This body carries four swinging buckets on a centrifuge shaft at 5,000 rpm; 400 a year, each under 2 kg. Heights are from the wide end of the shaft's cone (22 mm, 1 in 5, 34 mm long, then an M8 end to 55 mm).

Eight pins, in facing pairs, lie 88 mm high and 67 mm off the axis. Each has a 17 mm journal, a 10.5 x 12.5 mm press shank and an M6 nut with a 14.2 mm flange, and pulls outward with 6.5 kN. Between them hang buckets with a 73 mm collar, a 60 mm body reaching 79 mm below the pins and a 70.5 mm rim 20.5 mm above; they rest 9° foot-outward and swing level.

A 16 mm washer seats at 42 mm, and an M22 x 1 cap at 56 mm. Four 6 x 3 mm magnets sit underneath at 28 mm radius, at 0, 70, 180 and 250°. It is autoclaved at 121 °C.

Steel would break the mass limit, so I use 7075-T6 bar, turned on both sides, then cut on five axes and hard anodised. At 400 a year forging dies don't pay.

The rims swing inward, so the middle is a dish with its floor at 56 mm and an R38 corner. The pins then pull above the 21 mm arms and bend them; a belly rising at 56° makes the arms deep, and the 21° dish wall braces the heads.

Flanks 73.6 mm apart clear the collar by 0.3 mm a side and keep the pins' overhang short. Each pin hole is 13.2 mm long and ends in an 18 mm recess for the nut.

Below 50 mm each gap ends in a 72 mm wide round. Its 20° ramp guides a lowered bucket out to its 9° rest. A 60° funnel above the cone leads the shaft's thread into its hole. The 74 mm foot holds the magnets and is drilled for balance.

The part in CadQuery (millimetres):

```python
"""Yoke."""

from math import cos, radians, sin, tan
import cadquery as cq

PLACES = 4
EDGE = 0.5
ON_BASE = (True, True, False)
BODY_D = 60
COLLAR_D = 73
LEAN = 9  # at rest each bucket leans on the hub
YOKE_D, YOKE_H, YOKE_EDGE = 180, 100, 1
BELLY_Z, BELLY_R = 77, 35
BELLY_ANGLE, HEEL_R = 56, 20  # deep arms, against bending
FOOT_D, FOOT_H, FOOT_R = 74, 14, 3  # its underside is drilled to balance the finished yoke
DISH_D, DISH_Z, DISH_R = 138, 56, 38
DISH_ANGLE = 21  # the sloping wall braces the heads
ARM_W, CROTCH_R, FLANK_R = 21, 16, 12
GAP_W, FLANK_END = COLLAR_D + 0.6, 77  # the flanks stand close to the collar, so that the pins hardly overhang
GAP_TOP_W, TIP_X, TIP_R = 77, 80, 1.5
LEDGE_Z = 50
SLOT_W, RAMP_ANGLE, REST_Z = 72, 20, 17  # the ramp begins clear of an upright bucket and leads its foot out to the rest
PIVOT_X, PIVOT_Z = 67, 88
RECESS_D, RECESS_Y = 18, 50
CONE_D, CONE_END_D, CONE_L = 22, 15, 35  # seat for the motor shaft, taper 1 in 5
SHAFT_HOLE_D, FUNNEL_ANGLE = 9, 60  # the funnel leads the shaft's threaded end into its hole
SEAT_D, SEAT_Z = 16.3, 42  # centres the thrust washer
SOCKET_CORE_D, SOCKET_THREAD_Z, SOCKET_Z = 21, 46.5, 44.5  # tapped for the cap
MAGNET_T = 3
MAGNET_HOLE_D = 6.2
MAGNET_CIRCLE = 56
MAGNET_ANGLES = (0, 70, 180, 250)  # the speed code, in opposite pairs for balance
MAGNET_SUNK = 0.5
FLANK_BEVEL = (GAP_TOP_W - GAP_W) / 2
REST_X = PIVOT_X + (PIVOT_Z - REST_Z) * tan(radians(LEAN)) - BODY_D / 2 / cos(radians(LEAN))
RAMP = (cq.Location((REST_X, 0, REST_Z)) * cq.Location((0, 0, 0), (0, 1, 0), -RAMP_ANGLE)
        * cq.Location((SLOT_W / 2, 0, 0)))
PIN_HOLE_D = 10.5
CAP_THREAD_D = 22


def corner(sketch, point):
    """The sketch with its vertex at this point selected."""
    return sketch.reset().vertices(cq.selectors.NearestToPointSelector((*point, 0)))


def pin_places(y):
    """The eight pivot axes at y from the middle of their gaps, with Z pointing away from the gap."""
    return [cq.Location((0, 0, 0), (0, 0, 1), k * 360 / PLACES) * cq.Location((PIVOT_X, side * y, PIVOT_Z))
            * cq.Location((0, 0, 0), (1, 0, 0), -90 * side) for k in range(PLACES) for side in (1, -1)]


def magnet_places():
    return [cq.Location((0, 0, 0), (0, 0, 1), angle) * cq.Location((MAGNET_CIRCLE / 2, 0, MAGNET_SUNK))
            for angle in MAGNET_ANGLES]


def yoke_section():
    """Half section of the turned bowl, as (radius, height)."""
    rim, dish, foot = YOKE_D / 2, DISH_D / 2, FOOT_D / 2
    thread, core, seat, hole = (d / 2 for d in (CAP_THREAD_D, SOCKET_CORE_D, SEAT_D, SHAFT_HOLE_D))
    knee = (rim, BELLY_Z - BELLY_R * tan(radians(90 - BELLY_ANGLE) / 2))
    heel = (rim - (knee[1] - FOOT_H) / tan(radians(BELLY_ANGLE)), FOOT_H)
    hollow = (dish - (YOKE_H - DISH_Z) * tan(radians(DISH_ANGLE)), DISH_Z)
    throat = (hole, CONE_L + (CONE_END_D / 2 - hole) / tan(radians(FUNNEL_ANGLE / 2)))
    points = [(CONE_D / 2, 0), (foot, 0), (foot, FOOT_H), heel, knee, (rim, YOKE_H), (dish, YOKE_H), hollow,
              (thread, DISH_Z), (thread, SOCKET_THREAD_Z), (core, SOCKET_THREAD_Z), (core, SOCKET_Z), (seat, SOCKET_Z),
              (seat, SEAT_Z), (hole, SEAT_Z), throat, (CONE_END_D / 2, CONE_L)]
    section = cq.Sketch().polygon([*points, points[0]])
    for point, radius in ((knee, BELLY_R), (hollow, DISH_R), (heel, HEEL_R), ((foot, FOOT_H), FOOT_R)):
        section = corner(section, point).fillet(radius)
    for point in ((rim, YOKE_H), (foot, 0), (CONE_D / 2, 0)):
        section = corner(section, point).chamfer(YOKE_EDGE)
    return corner(section, (dish, YOKE_H)).chamfer(EDGE).reset()


def gap_corners():
    """Plan of the gap on +X above the ledge, as (x, y, radius): the sides of two arms, the flanks of their heads and the tips."""
    crotch, half, tip, out = ARM_W / 2 / sin(radians(45)), GAP_W / 2, GAP_TOP_W / 2, YOKE_D / 2 + 20
    side = [(crotch + half, half, FLANK_R), (FLANK_END, half, 0), (TIP_X, tip, TIP_R), (TIP_X, tip + 15, 0), (out, tip + 15, 0)]
    return [(crotch, 0, CROTCH_R), *[(x, -y, r) for x, y, r in side], *side[::-1]]


outline = [(x, y) for x, y, _ in gap_corners()]
gap = cq.Sketch().polygon([*outline, outline[0]])
for x, y, radius in gap_corners():
    if radius:
        gap = corner(gap, (x, y)).fillet(radius)
gap.reset()

places = cq.Workplane("XY").polarArray(0, 0, 360, PLACES)

yoke = cq.Workplane("XZ").placeSketch(yoke_section()).revolve(360, (0, 0, 0), (0, 1, 0))
gap_cutter = cq.Workplane("XY", origin=(0, 0, LEDGE_Z)).placeSketch(gap).extrude(YOKE_H)
yoke = yoke.cut(places.eachpoint(gap_cutter.val()))

# bevels along the flanks lead the buckets in
for plane in ("YZ", "XZ"):
    bevel = (
        cq.Workplane(plane)
        .polyline([
            (-GAP_W / 2, YOKE_H - FLANK_BEVEL),
            (GAP_W / 2, YOKE_H - FLANK_BEVEL),
            (GAP_W / 2 + 2 * FLANK_BEVEL, YOKE_H + FLANK_BEVEL),
            (-GAP_W / 2 - 2 * FLANK_BEVEL, YOKE_H + FLANK_BEVEL),
        ])
        .close()
        .extrude(YOKE_D / 2, both=True)
    )
    yoke = yoke.cut(bevel)

# below the ledge each gap has a round end: a ramp, at whose lower edge the bucket rests
slot = cq.Workplane("XY", origin=(REST_X + SLOT_W / 2, 0, 0)).cylinder(LEDGE_Z, SLOT_W / 2, centered=ON_BASE)
yoke = yoke.cut(places.eachpoint(slot.val()))
ramp = cq.Workplane("XY").cylinder(YOKE_H, SLOT_W / 2).val().moved(RAMP)
yoke = yoke.cut(places.eachpoint(ramp))

pins = cq.Workplane("XY").pushPoints(pin_places(RECESS_Y))
recess = cq.Workplane("XY").cylinder(YOKE_D / 2 - RECESS_Y, RECESS_D / 2, centered=ON_BASE)
pin_hole = cq.Workplane("XY").cylinder(2 * RECESS_Y, PIN_HOLE_D / 2)
yoke = yoke.cut(pins.eachpoint(recess.val())).cut(pins.eachpoint(pin_hole.val()))

magnet_hole = cq.Workplane("XY").cylinder(2 * MAGNET_T, MAGNET_HOLE_D / 2)
yoke = yoke.cut(cq.Workplane("XY").pushPoints(magnet_places()).eachpoint(magnet_hole.val()))

result = yoke
```
